Rear half of a sealed 3.7 kg motor controller on a conveyor. Datum: middle of the mounting face; X right, Y up, Z out; mm.

- Conveyor: M6 screws on 173 x 245; a hanging screw at (0, 125).
- Cover: rim 220 x 222 at Z 47; M5 screws on 202 x 203; foam seal 3 high, pressed by a tongue 1.35 high.
- Top wall: isolator seated 6.2 in from the outer face; 10 journal at X -42.5, Z 28; two M3 screws 20 apart at 45°, in pressed-in steel sleeves 4.5 wide, hold it and a 43 square plate outside.
- Bottom wall: connectors at X -43.5 and 48, Z 31, screws 32 apart; M12 vent at X -79, Z 26.5.
- Filter board screws, Z 14: (-74, -26), (-20, -26), (71.5, -26), (-74, 42), (25, 42), (97, 42).
- Earth bar, Z 14: (-8, -91), (-8, -41).
- Cover lanyards, Z 14.5: (-81, -92), (12, -92).
- Wire clips, Z 16: (-85, -40), (-85, 20), (-3, 61.5), (68, -74.5), (25, -85).
- Live mains inside, IP65, 15 g shocks, 10,000 yearly.

The part joins many fixing points to a watertight, flame-retardant tub, so I mould it in PC V0. Four slides form the outsides of the walls.

The rim is 4.7 thick to hold the seal's groove. Pockets 2.5 deep thin the walls below it to about 2.2 to 2.5, so that they cool evenly. Over the hollow corner pillars and at the knock-outs only about 1.3 to 1.7 is left. The floor's front lies at Z 6 and its back is cored by 3 between ribs. The flanges' ends are 10 thick round the M6 screws and cored behind.

The groove is 3.5 deep. With the tongue 1.35 inside, the foam has 2.15 left and is squeezed by 28%. It passes inside the four corner screws, so their holes need no seals. Those screws enter headed brass inserts in hollow pillars.

A keyhole, 12.5 wide below and 6.6 above, hangs the unit on one screw. The upper M6 slots are open at the edge. The M6 holes and slots are 6.6 wide, the medium clearance of ISO 273. At 6.2 they would leave 0.2 of play, and over the 173 pitch PC outgrows a steel frame by that much in about 22 K; the 0.6 that they have lasts for about 65 K. Drafted posts with blind holes carry the board, earth bar, lanyards and wire clips without piercing the floor.

The part in build123d (millimetres):

```python
"""Base."""

import math
from build123d import *

WALL = 3
PILOTS = {2.9: 2.3, 4.2: 3.3}
DRAFT, PLAY, LEAD_IN = 0.5, 0.2, 0.3  # the least draft; room on each side of a moulding that moves; a hole's chamfer
WIDTH, HEIGHT, FLANGE_R, FLANGE_BLEND = 220, 270, 5, 1.5
BODY_HEIGHT, BODY_R, BASE_BLEND = 222, 6, 0.8
JOINT = 47  # where base and cover meet
FLOOR = 6  # front of the floor and of the flanges' webs
EAR, EAR_X = 10, 79  # the flanges' thick ends
EAR_BOSS = 5.4  # radius left solid round their holes
SLOT, SLOT_PITCH = 6.6, (173, 245)  # for M6 screws in the conveyor's frame, with room for PC to outgrow steel
EAR_HOLE, EAR_HOLE_PITCH = 6.5, (202, 237)
KEYHOLE, KEYHOLE_Y, KEYHOLE_RISE = 12.5, 118, 7
GUSSET_X, GUSSET_Z = 11.5, 11.5
TROUGH_X, TROUGH_R, TROUGH_DEPTH = (27.5, 63.5), 18, 3.5  # room for two cable glands
KNOCKOUT, KNOCKOUT_PAD = 20.3, 25  # a round knock-out for an M20 gland, and a square one for a connector
POCKET_Z, POCKET_DEPTH = (12, 41), 2.5
SIDE_POCKETS = [(-98, -78), (-47, 101)]
LABEL_RECESS, LABEL_Y, LABEL_Z = 20, -63, 24
TOP_POCKETS = [(-102, -66), (-19, 10), (42.5, 48.5), (79, 102)]
BOTTOM_POCKETS = [(-102, -69), (-17, 21), (75, 102)]
BACK_CELLS, BACK_RIB = (4, 4), 2  # ribbed back
SEAL_HALF, SEAL_NOTCH = (107.6, 108.6), (93, 94.5)  # the gasket passes inside the corner screws
SEAL_R, SEAL_NOTCH_R = 5, 8
RIM_INSIDE = 2.3  # from the gasket's middle to the base's inner wall
GROOVE, GROOVE_DEPTH = 2.4, 3.5
COVER_SCREW_PITCH = (202, 203)
PILLAR_HEAD = 6
SLEEVE_TIGHT = 0.05
KNURL_BITE = 0.1  # a headed insert is melted into a hole so much smaller
BASE_INSERT = dict(size=5, body=6.4, length=PILLAR_HEAD, head=8, head_t=1)  # its head takes the whole end of the steel sleeve round the cover's screw
LANYARD_POSTS = [(-81, -92), (12, -92)]
LANYARD_SEAT = 14.5
ROOT_BLEND = 0.8  # at the foot of ribs and bosses
SWITCH_X, SWITCH_Z = -42.5, 28
SWITCH_PANEL, SWITCH_RIB, SWITCH_RIB_X = 6.2, 1.5, 18.5  # the wall there, with the two ribs that the switch stands on
PLATE = 43
PLATE_WALL = 2
SWITCH_SCREW_R, SWITCH_SCREW_ANGLE = 10, 45
BLOCK_INSERT = dict(size=3, body=4, length=5.2, head=6, head_t=1.2)  # in the isolator's block, with its head standing on it
SWITCH_SLEEVE = (3.3, 4.5, SWITCH_PANEL + PLATE_WALL - BLOCK_INSERT["head_t"])  # steel, from a screw's washer down to that head
SHAFT_HOLE = 10.5
DETENT_CEILING = 6.5
STAR_T = 4
PAWL_STEM = 3.5
STAR_Z = -DETENT_CEILING - PLAY - STAR_T / 2
INLET_X, OUTLET_X, CONNECTOR_Z = -43.5, 48, 31
CONNECTOR_FLANGE = (47, 31)
CONTACT_BLOCK = (22, 19)
CONNECTOR_SCREW_PITCH, CONNECTOR_PILOT_DEPTH = 32, 10.6
CONNECTOR_RIB, CONNECTOR_RIB_WALL = (6.6, 12.8), 1.9  # inside the wall, for each screw's blind hole
VENT_X = -79
VENT_Z = 26.5
VENT_HOLE = 12.3
POST_TOP = 14  # of the posts in the base
FILTER_AT = (30, 8)
FILTER_FIXINGS = [(x, y) for xs, y in (((-104, -50, 41.5), -34), ((-104, -5, 67), 34)) for x in xs]
EARTH_BAR_AT = (-8, -66)
EARTH_PITCH = 10
CLIP = 8
CLIP_REACH = 8
CLIP_SEAT = 16
CLIPS = [(-97, -40, 0), (-97, 20, 0), (-3, 49.5, 90)]  # place and turn: they keep the unfiltered mains on the floor
FILTERED_CLIP, FILTERED_CLIP_AT = 9, (68, -62, -90)
MOTOR_CLIP, MOTOR_CLIP_AT = 10, (25, -72, -90)
UP = (Align.CENTER, Align.CENTER, Align.MIN)
DOWN = (Align.CENTER, Align.CENTER, Align.MAX)
QUADRANTS = [(1, 1), (-1, 1), (-1, -1), (1, -1)]


def corners(pitch, middle=(0, 0)):
    """The four places of a rectangular pattern."""
    return [(middle[0] + sx * pitch[0] / 2, middle[1] + sy * pitch[1] / 2) for sx, sy in QUADRANTS]


def level(z):
    return Plane.XY.offset(z)


def rounded(points, grow=0.0):
    """A face through corners (x, y, radius), listed anticlockwise, and grown all round."""
    bends = []
    for before, (x, y, radius), after in zip(points[-1:] + points[:-1], points, points[1:] + points[:1]):
        come, go = Vector(x - before[0], y - before[1]).normalized(), Vector(after[0] - x, after[1] - y).normalized()
        corner = Vector(x, y) + Vector(come.Y + go.Y, -come.X - go.X) * (grow / (1 + come.dot(go)))
        turn = math.atan2(come.cross(go).Z, come.dot(go))
        radius = radius and radius + (grow if turn > 0 else -grow)
        reach, inset = radius * math.tan(abs(turn) / 2), radius / math.cos(turn / 2) - radius
        bends.append((corner - come * reach, corner + (go - come).normalized() * inset, corner + go * reach))
    edges = []
    for bend, following in zip(bends, bends[1:] + bends[:1]):
        if bend[0] != bend[2]:
            edges.append(Edge.make_three_point_arc(*bend))
        edges.append(Edge.make_line(bend[2], following[0]))
    return Face(Wire(edges))


def drafted(points, start, end, draft, grow=0.0, blend=0.0):
    """The outline raised from one level to another, narrowing by the draft on its way; a blend rounds its far end."""
    narrowing = abs(end - start) * math.tan(math.radians(draft))
    body = Solid.make_loft([level(start) * rounded(points, grow).wire(), level(end) * rounded(points, grow - narrowing).wire()], ruled=True)
    return body.fillet(blend, body.edges().group_by(Axis.Z)[-(end > start)]) if blend else body


def oblong(xs, ys, radius=0.0):
    """The corners of a rectangle between two x and two y."""
    (x0, x1), (y0, y1) = sorted(xs), sorted(ys)
    return [(x0, y0, radius), (x1, y0, radius), (x1, y1, radius), (x0, y1, radius)]


def patch(xs, ys, radius=0.0):
    return rounded(oblong(xs, ys, radius))


def about(middle, size):
    return middle - size / 2, middle + size / 2


def mirrored(half):
    """The right half of an outline, from below upward, and its mirror image."""
    return half + [(-x, y, r) for x, y, r in reversed(half) if x]


def fourfold(quarter):
    """The upper right quarter of an outline, continued all round."""
    return [(sx * x, sy * y, r) for sx, sy in QUADRANTS for x, y, r in quarter[:: sx * sy]]


def seal_line(grow):
    (x, y), (notch_x, notch_y) = ([v + grow for v in place] for place in (SEAL_HALF, SEAL_NOTCH))
    return fourfold([(x, notch_y, SEAL_R + grow), (notch_x, notch_y, SEAL_NOTCH_R - grow), (notch_x, y, SEAL_R + grow)])


SEAL_LINE = seal_line(0)


def seal_band(width, start, end, draft):
    """A band along the cover gasket's middle line."""
    return drafted(SEAL_LINE, start, end, draft, width / 2) - drafted(SEAL_LINE, start, end, -draft, -width / 2)


SWITCH = Location((SWITCH_X, BODY_HEIGHT / 2, SWITCH_Z), (-90, 0, 0))
INLET, OUTLET = (Location((x, -BODY_HEIGHT / 2, CONNECTOR_Z), (-90, 0, 0)) for x in (INLET_X, OUTLET_X))
VENT = Location((VENT_X, POCKET_DEPTH - BODY_HEIGHT / 2, VENT_Z), (90, 0, 0))
FLIP = Rot(0, 180, 0)
SWITCH_SCREWS = [Rot(0, 0, SWITCH_SCREW_ANGLE + turn) * Pos(SWITCH_SCREW_R, 0) for turn in (0, 180)]
EARTH_HOLES = [(0, (k - 2.5) * EARTH_PITCH) for k in range(6)]
EARTH_TAPS, EARTH_FIXINGS = EARTH_HOLES[1:-1], [EARTH_HOLES[0], EARTH_HOLES[-1]]
EARTH_POINTS, EARTH_BAR_POSTS = ([(EARTH_BAR_AT[0], EARTH_BAR_AT[1] + y) for _, y in places] for places in (EARTH_TAPS, EARTH_FIXINGS))
CLIP_PLACES = [Pos(x, y, CLIP_SEAT) * Rot(0, 0, turn) for x, y, turn in (*CLIPS, FILTERED_CLIP_AT, MOTOR_CLIP_AT)]
CLIP_POSTS = [tuple((place * Pos(bore / 2 + CLIP_REACH, 0)).position)[:2] for place, bore in zip(CLIP_PLACES, [CLIP] * len(CLIPS) + [FILTERED_CLIP, MOTOR_CLIP])]
FILTER_POSTS = [(FILTER_AT[0] + x, FILTER_AT[1] + y) for x, y in FILTER_FIXINGS]
CONNECTOR_SCREW_XS = [x for middle in (INLET_X, OUTLET_X) for x in about(middle, CONNECTOR_SCREW_PITCH)]


def mounting_plate():
    """Thick ears, a thinner web and two gussets on each flange; all thin out toward its edge, for the mould's slides."""
    half_y, top = BODY_HEIGHT / 2, HEIGHT / 2
    thinning = (top - half_y) * math.tan(math.radians(DRAFT))

    def relief(y, gusset, grow):
        near, beyond = about(GUSSET_X, WALL)
        half = [(near, FLOOR, 0), (near, gusset, 0), (beyond, gusset, 0), (beyond, FLOOR, 0), (EAR_X, FLOOR, 1), (EAR_X, EAR, FLANGE_BLEND + 0.5), (WIDTH, EAR, 0), (WIDTH, JOINT, 0)]
        return Plane.XZ.offset(-y) * rounded(mirrored(half), grow)

    with BuildPart(mode=Mode.PRIVATE) as plate:
        with BuildSketch():
            RectangleRounded(WIDTH, HEIGHT, FLANGE_R)
        extrude(amount=EAR)
        for side in (1, -1):
            extrude(patch(about(0, 2 * (GUSSET_X + WALL)), (side * half_y, side * top)), GUSSET_Z)
            loft([relief(side * half_y, GUSSET_Z, 0), relief(side * top, FLOOR + 1, thinning)], ruled=True, mode=Mode.SUBTRACT)
        rim = plate.edges().filter_by_position(Axis.Z, FLOOR - 1, EAR - 0.01).filter_by(lambda edge: edge.bounding_box().min.Z > 1)
        fillet([edge for edge in rim if abs(edge.center().X) > WIDTH / 2 - FLANGE_R or abs(edge.center().Y) > top - 0.01 and abs(edge.center().X) > GUSSET_X + WALL], FLANGE_BLEND)
        with Locations(*[Location((x, half_y, FLOOR - TROUGH_DEPTH + TROUGH_R), (-90, 0, 0)) for x in TROUGH_X]):
            Cone(TROUGH_R, TROUGH_R + thinning, top - half_y, align=UP, mode=Mode.SUBTRACT)
    return plate.part


def base_room():
    rib = Solid.extrude(Plane.XZ * rounded(mirrored([(SWITCH_RIB / 2 + 0.2, 0, 0), (SWITCH_RIB / 2 - 0.2, SWITCH_Z + 10, 0.4)])), (0, -SWITCH_PANEL, 0))
    ribs = [Pos(SWITCH_X + side * SWITCH_RIB_X, BODY_HEIGHT / 2) * rib for side in (1, -1)]
    span = (-BODY_HEIGHT / 2, CONNECTOR_RIB[1] - BODY_HEIGHT / 2)
    ribs += [drafted(oblong(about(x, CONNECTOR_RIB[0]), span, 2.5), FLOOR, CONNECTOR_Z + CONNECTOR_RIB[0] / 2, DRAFT, blend=2) for x in CONNECTOR_SCREW_XS]
    with BuildPart(mode=Mode.PRIVATE) as room:
        add(drafted(SEAL_LINE, JOINT, FLOOR, DRAFT, -RIM_INSIDE))
        fillet(room.edges().group_by(Axis.Z)[0], BASE_BLEND)
        add(ribs, mode=Mode.SUBTRACT)
    return room.part


def quartered(points):
    """An outline in the upper right quarter, and its three mirror images."""
    return [[(sx * x, sy * y, r) for x, y, r in points[:: sx * sy]] for sx, sy in QUADRANTS]


def screw_post(radius, height):
    """A post that narrows to that radius, blended into the floor that it stands on."""
    foot = radius + height * math.tan(math.radians(1))
    section = [(0, -1, 0), (foot + 1, -1, 0), (foot + 1, 0, 0), (foot, 0, ROOT_BLEND), (radius, height, 0), (0, height, 0)]
    return Solid.revolve(Plane.XZ * rounded(section), 360, Axis.Z)


def pilot_hole(size, depth):  # blind, for a tapping screw
    return Solid.make_cone(PILOTS[size] / 2 - 0.08, PILOTS[size] / 2 + 0.03, depth, level(-depth))


def corner_cores(inner, outer):
    """The outlines of the hollows in the four screw pillars: so far from the gasket's line, and from the outside."""
    (x0, y0), x1, y1 = (v + inner for v in SEAL_NOTCH), WIDTH / 2 - outer, BODY_HEIGHT / 2 - outer
    return quartered([(x0, y0, SEAL_NOTCH_R - inner), (x1, y0, 1.5), (x1, y1, 1.5), (x0, y1, 1.5)])


half_x, half_y, top = WIDTH / 2, BODY_HEIGHT / 2, HEIGHT / 2
with BuildPart() as base:
    add(mounting_plate())
    with BuildSketch(Plane((0, 0, EAR), (-1, 0, 0), (0, 0, -1))):
        with Locations((-SLOT_PITCH[0] / 2, top), (SLOT_PITCH[0] / 2, top)):
            SlotCenterToCenter(HEIGHT - SLOT_PITCH[1], SLOT, rotation=90)
        with Locations(*corners(EAR_HOLE_PITCH)):
            Circle(EAR_HOLE / 2)
        with Locations((0, KEYHOLE_Y + KEYHOLE_RISE / 2)):
            SlotCenterToCenter(KEYHOLE_RISE, SLOT, rotation=90)
        with Locations(*[(k * SLOT_PITCH[0] / 2, -SLOT_PITCH[1] / 2) for k in (-1, 0, 1)]):
            Circle(SLOT / 2)
    extrude(amount=EAR, taper=-DRAFT, mode=Mode.SUBTRACT)
    fillet([edge for edge in base.edges().filter_by_position(Axis.Y, top - 0.01, top + 0.01) if abs(abs(edge.center().X) - SLOT_PITCH[0] / 2) < SLOT / 2 + 0.1], 1.5)
    with Locations((0, KEYHOLE_Y)):
        Cone(KEYHOLE / 2 + 0.1, KEYHOLE / 2, FLOOR, align=UP, mode=Mode.SUBTRACT)

    # Tub, with the gasket's groove in its rim
    with BuildSketch(level(FLOOR)):
        RectangleRounded(WIDTH, BODY_HEIGHT, BODY_R)
    extrude(amount=JOINT - FLOOR)
    add(base_room(), mode=Mode.SUBTRACT)
    add(seal_band(GROOVE, JOINT, JOINT - GROOVE_DEPTH, 1), mode=Mode.SUBTRACT)

    # Pockets that keep the four walls even
    side = [oblong(span, POCKET_Z, 2) for span in SIDE_POCKETS] + [oblong(about(LABEL_Y, LABEL_RECESS), about(LABEL_Z, LABEL_RECESS), 1)]
    upper = [oblong(span, POCKET_Z, 2) for span in TOP_POCKETS] + [oblong(about(x, KNOCKOUT_PAD), (POCKET_Z[0], POCKET_Z[0] + KNOCKOUT_PAD), 2) for x in TROUGH_X]
    lower = [oblong(span, POCKET_Z, 2) for span in BOTTOM_POCKETS] + [oblong(about(x, CONNECTOR_FLANGE[0]), (EAR + 1, CONNECTOR_Z - CONNECTOR_FLANGE[1] / 2 - 0.5), 1) for x in (INLET_X, OUTLET_X)]
    for plane, wall, pockets in ((Plane.YZ, half_x, side), (Plane.YZ, -half_x, side), (Plane.XZ, -half_y, upper), (Plane.XZ, half_y, lower)):
        add([plane * drafted(pocket, wall, wall - math.copysign(POCKET_DEPTH, wall), 3, blend=BASE_BLEND) for pocket in pockets], mode=Mode.SUBTRACT)
    with BuildPart(mode=Mode.SUBTRACT):  # under the switch plate
        add(Plane.XZ * drafted(oblong(about(SWITCH_X, PLATE - 5), (EAR, POCKET_Z[1]), 2), -half_y, POCKET_DEPTH - half_y, 3))
        boss = oblong(about(0, 2 * SWITCH_SCREW_R + 8), about(0, SHAFT_HOLE + 4), 6)
        add(SWITCH * Rot(0, 0, SWITCH_SCREW_ANGLE) * drafted(boss, 0, -POCKET_DEPTH, -3), mode=Mode.SUBTRACT)
    with BuildSketch(Plane.XZ.offset(POCKET_DEPTH - half_y)):
        with Locations((TROUGH_X[0], POCKET_Z[0] + KNOCKOUT_PAD / 2)):
            Circle(KNOCKOUT / 2)
        with Locations((TROUGH_X[1], POCKET_Z[0] + KNOCKOUT_PAD / 2)):
            RectangleRounded(KNOCKOUT, KNOCKOUT, 1.5)
    extrude(amount=1, taper=10, mode=Mode.SUBTRACT)

    # Back, cored out between ribs, behind the flanges, under the corners and under the connectors' screws
    pitch = [(size - 2 * WALL + BACK_RIB) / count for size, count in zip((WIDTH, BODY_HEIGHT), BACK_CELLS)]
    with GridLocations(*pitch, *BACK_CELLS):
        add(drafted(oblong(*[about(0, size - BACK_RIB) for size in pitch], 4), 0, FLOOR - WALL, 3, blend=BASE_BLEND), mode=Mode.SUBTRACT)
    trench = oblong((-SEAL_HALF[0], SEAL_HALF[0]), (-SEAL_HALF[1], SEAL_HALF[1]), 3)
    add(drafted(trench, 0, EAR - WALL, 1, 0.7) - drafted(trench, 0, EAR - WALL, -1, -0.9), mode=Mode.SUBTRACT)
    webs = [oblong((sx * 10, sx * (EAR_X + 1)), (sy * half_y, sy * (top - WALL)), 3) for sx, sy in QUADRANTS[1:]]
    webs += [oblong((x + 12, end), (half_y, top - WALL), 2) for x, end in zip(TROUGH_X, (TROUGH_X[1] - 12, EAR_X + 1))]
    webs += [oblong(about(GUSSET_X + 1, 7), (half_y, top - WALL), 2), oblong((-8, 8), (-half_y, EAR_BOSS - SLOT_PITCH[1] / 2), 2)]
    add([drafted(web, 0, FLOOR - WALL, 3, blend=BASE_BLEND) for web in webs], mode=Mode.SUBTRACT)
    left, right, low, high = EAR_X + WALL, half_x - 2.5, half_y - 3.5, top - WALL
    (slot_x, slot_y), (hole_x, hole_y) = corners(SLOT_PITCH)[0], corners(EAR_HOLE_PITCH)[0]
    round_hole = [(right, hole_y - EAR_BOSS, 1.5), (hole_x - EAR_BOSS, hole_y - EAR_BOSS, 5), (hole_x - EAR_BOSS, hole_y + EAR_BOSS, 5), (right, hole_y + EAR_BOSS, 1.5)]
    round_slot = [(slot_x + EAR_BOSS, high, 1.5), (slot_x + EAR_BOSS, slot_y - EAR_BOSS, 5), (left, slot_y - EAR_BOSS, 1.5)]
    ears = quartered([(left, low, 1.5), (hole_x - 6, low, 1), (hole_x - 6, low - 11, 6), (right, low - 11, 1.5), *round_hole, (right, high, 2), *round_slot])
    ears += [oblong((side * left, side * hole_x), (-slot_y - EAR_BOSS, 0.5 - high), 1.5) for side in (1, -1)]
    add([drafted(ear, 0, EAR - WALL, 2, blend=0.6) for ear in ears], mode=Mode.SUBTRACT)
    add([drafted(core, 0, JOINT - PILLAR_HEAD, DRAFT, blend=ROOT_BLEND) for core in corner_cores(0, 3.8)], mode=Mode.SUBTRACT)
    span = (POCKET_DEPTH + CONNECTOR_RIB_WALL - half_y, CONNECTOR_RIB[1] - CONNECTOR_RIB_WALL - half_y)
    add([drafted(oblong(about(x, CONNECTOR_RIB[0] - 2 * CONNECTOR_RIB_WALL), span, 1.2), 0, CONNECTOR_Z - WALL, DRAFT, blend=BASE_BLEND) for x in CONNECTOR_SCREW_XS], mode=Mode.SUBTRACT)
    with Locations(*[(x, y, JOINT) for x, y in corners(COVER_SCREW_PITCH)]):
        CounterBoreHole((BASE_INSERT["body"] - KNURL_BITE) / 2, (BASE_INSERT["head"] + PLAY) / 2, BASE_INSERT["head_t"], PILLAR_HEAD)

    # Openings for the repair switch, the connectors and the vent
    with Locations(SWITCH):
        CounterSinkHole(SHAFT_HOLE / 2, SHAFT_HOLE / 2 + LEAD_IN, SWITCH_PANEL)
        with Locations(*SWITCH_SCREWS):
            CounterSinkHole((SWITCH_SLEEVE[1] - SLEEVE_TIGHT) / 2, SWITCH_SLEEVE[1] / 2 + LEAD_IN, SWITCH_PANEL)
    with BuildSketch(Plane(INLET), Plane(OUTLET)):
        RectangleRounded(CONTACT_BLOCK[0] + 1.5, CONTACT_BLOCK[1] + 1.5, 2)
    extrude(amount=8, taper=1, mode=Mode.SUBTRACT)
    with Locations(INLET, OUTLET):
        with GridLocations(CONNECTOR_SCREW_PITCH, 0, 2, 1):
            add(FLIP * pilot_hole(2.9, CONNECTOR_PILOT_DEPTH), mode=Mode.SUBTRACT)
    with Locations(VENT):
        Hole(VENT_HOLE / 2, 6)
    with Locations((SWITCH_X, half_y - SWITCH_PANEL + STAR_Z, FLOOR)):  # room for the isolator's detent pawl, whose stem moves toward the floor
        Cone(PAWL_STEM, PAWL_STEM + 1, 0.6, align=DOWN, mode=Mode.SUBTRACT)

    # Posts for the filter board, earth bar, lanyards and wire clips
    posts = [
        (FILTER_POSTS + EARTH_BAR_POSTS, POST_TOP, 2.9),
        (LANYARD_POSTS, LANYARD_SEAT, 4.2),
        (CLIP_POSTS, CLIP_SEAT, 4.2),
    ]
    for places, height, size in posts:
        add([Pos(x, y, FLOOR) * screw_post(PILOTS[size] / 2 + 2.1, height - FLOOR) for x, y in places])
        with Locations(*[(x, y, height) for x, y in places]):
            add(pilot_hole(size, height - FLOOR + 0.6), mode=Mode.SUBTRACT)

result = base.part
```
